Four swinging jaws of a ferrule crimper are carried between two plates 6.1 mm apart; design the near one. From the jaws' common axis, x rearward and y up, their 9.93 mm hubs turn at radius 8.5 mm, at 35° and every 90° from there, and their noses pass through within 8 mm of the axis. Each hub presses mainly outward on this plate with up to 5.7 kN. A spacer block between the plates has 5 mm dowels at (9, −29) and (20.5, −28), and M3 screws at (16.5, −35.5) and (27, −22.5). A cover lies flat on the outer face, held by M2.5 screws at (−8, −19.5) and (10, −19.5). An 8.07 mm bolt at (37.5, −35) and a fixed 8.07 mm pin at (90.5, −39.5) hold the head, which must pull out forward. Levers sweep the same 3 mm layer, reaching forward to x = 29.4 above y = −8 and down to y = −25 between x = 54 and 65. Oiled; 1,000 yearly.

The hub seats govern. At 5.7 kN on 9.93 × 2.95 mm the mean pressure is about 195 MPa, with no room for bushes. The plate is therefore the bearing: 42CrMo4, 3 mm thick, cut by laser, hardened to 50 HRC and ground. A laser's edge is rough and strays by about 0.1 mm, more than the hubs' 0.07 mm of play, so the window, the bolt hole and the dowel holes are first cut undersize, then finished by wire erosion after hardening.

One window combines a 16 mm hole for the noses with four 10 mm seats that open into it. The seats are chamfered on the inner face on one side, to clear the fillet where each jaw steps down. Beyond the seats 10.5 mm of plate remains.

The bolt hole is 8.1 mm. At the rear pin the plate has an 8.4 mm fork, open to the rear with a lead-in, so the head slides out forward once the bolt is gone, and with it the pin that joins the levers to the jaws' drive.

The M3 holes are countersunk so the cover lies flat, and the M2.5 holes are threaded. Behind the jaws the plate drops to a low tang under the levers.

CAD program (OpenSCAD, mm):

```openscad
// Near side plate. Places count from the crimper's own origin; the last step moves
// the jaws' common axis, IRIS, to the origin. The inner face lies on z = 0.

$fn = 192;

CLEAR = 3.4;
SINK = 6.8;  // countersink for ISO 10642
LEAD_IN = 1;
POSITIONER_M = 2.5;
SIDE_T = 3;
IRIS = [-80.5, 66];
HEAD_BOLT = [-43, 31];
REAR_PIN = [10, 26.5];
POSITIONER_SCREWS = [for (x = [-88.5, -70.5]) [x, 46.5]];
SADDLE_SCREWS = [[-64, 30.5], [-53.5, 43.5]];
SADDLE_DOWELS = [[-71.5, 37], [-60, 38]];
HEAD_HOLE = 8.1;
HEAD_R = 24;
HEAD_FRONT = IRIS.x - HEAD_R;
HEAD_TOP = IRIS.y + HEAD_R;
HEAD_CHIN = 51;
CHIN_ANGLE = 34;
HEAD_BROW = [[-65.5, HEAD_TOP, 7], [HEAD_FRONT, HEAD_TOP, HEAD_R], [HEAD_FRONT, HEAD_CHIN, 16]];
// the side plates fork over the rear pin, so the head draws out forward
TANG_BOTTOM = 19;
TANG_TOP = 34;
TANG_END = 14;
TANG_FORK_W = 8.4;
// the side plates end ahead of the levers' noses
SIDE_REAR = -52.5;
SIDE_SHOULDER = 84;
SIDE_OUTLINE = concat(HEAD_BROW, [
    [HEAD_FRONT + (HEAD_CHIN - TANG_BOTTOM) / tan(CHIN_ANGLE), TANG_BOTTOM, 5],
    [TANG_END, TANG_BOTTOM, 1], [TANG_END, TANG_TOP, 1], [-27, 39, 10],
    [SIDE_REAR, 51, 8], [SIDE_REAR, SIDE_SHOULDER, 2]]);
DOWEL_FREE = 5.02;
JAWS = 4;
PIVOT_R = 8.5;
IRIS_TILT = 35;  // from the x axis to the first seat
JAW_OPEN = 30.6;
// each jaw's own hub turns in a seat of both side plates, and its nose reaches through them
SEAT_D = 10;
NOSE_HOLE = 16;
TIP_ANGLE = 210;
SEAT_RELIEF = 1.1;  // on the tail's side only, a seat is chamfered for the fillet at the jaw's step

QUARTERS = [for (k = [0 : JAWS - 1]) IRIS_TILT + k * 360 / JAWS];
eps = 0.01;

function polar(length, angle) = length * [cos(angle), sin(angle)];
function unit(v) = v / norm(v);

// The points of an arc of radius r that rounds corner p between its neighbours.
function rounded(before, p, after, r) =
    let (
        a = unit(before - p),
        b = unit(after - p),
        half = acos(a * b) / 2,
        centre = p + unit(a + b) * r / sin(half),
        start = p + a * r / tan(half) - centre,
        turn = sign(a.y * b.x - a.x * b.y) * (180 - 2 * half),
        steps = ceil($fn * abs(turn) / 360)
    )
    [for (i = [0 : steps]) centre + polar(r, atan2(start.y, start.x) + turn * i / steps)];

// A polygon through corners [x, y, radius], anticlockwise.
module outline(corners) {
    n = len(corners);
    points = [for (c = corners) [c.x, c.y]];
    polygon([for (i = [0 : n - 1])
        each rounded(points[(i + n - 1) % n], points[i], points[(i + 1) % n], corners[i][2])]);
}

// A slot from centre to the edge at x = end, with a lead-in at its mouth.
module fork(centre, width, end) {
    hull()
        for (x = [centre.x, 2 * end - centre.x])
            translate([x, centre.y]) circle(d = width);
    translate([end, centre.y]) circle(width / 2 + LEAD_IN, $fn = 4);
}

// The hole for the jaws' noses, with a seat of this size for each hub.
module jaw_window(seat) {
    circle(d = NOSE_HOLE);
    for (q = QUARTERS)
        translate(polar(PIVOT_R, q)) circle(d = seat);
}

module holes(d, places) {
    for (place = places)
        translate(place) circle(d = d);
}

module side_plate() {
    difference() {
        linear_extrude(SIDE_T)
            difference() {
                outline(SIDE_OUTLINE);
                fork(REAR_PIN, TANG_FORK_W, TANG_END);
                translate(IRIS) jaw_window(SEAT_D);
                holes(HEAD_HOLE, [HEAD_BOLT]);
                holes(POSITIONER_M, POSITIONER_SCREWS);
                holes(DOWEL_FREE, SADDLE_DOWELS);
            }
        for (q = QUARTERS) {
            place = IRIS + polar(PIVOT_R, q) + polar(SEAT_RELIEF, q + TIP_ANGLE + JAW_OPEN - 180);
            translate([place.x, place.y, -eps])
                cylinder(h = SEAT_D / 2 + eps, r1 = SEAT_D / 2 + eps, r2 = 0);
        }
    }
}

module countersunk_hole() {
    translate([0, 0, -eps]) cylinder(h = SIDE_T + 2 * eps, d = CLEAR);
    translate([0, 0, SIDE_T - SINK / 2])
        cylinder(h = SINK / 2 + eps, r1 = 0, r2 = SINK / 2 + eps);
}

translate([-IRIS.x, -IRIS.y, 0])
    difference() {
        side_plate();
        for (place = SADDLE_SCREWS)
            translate([place.x, place.y, 0]) countersunk_hole();
    }
```
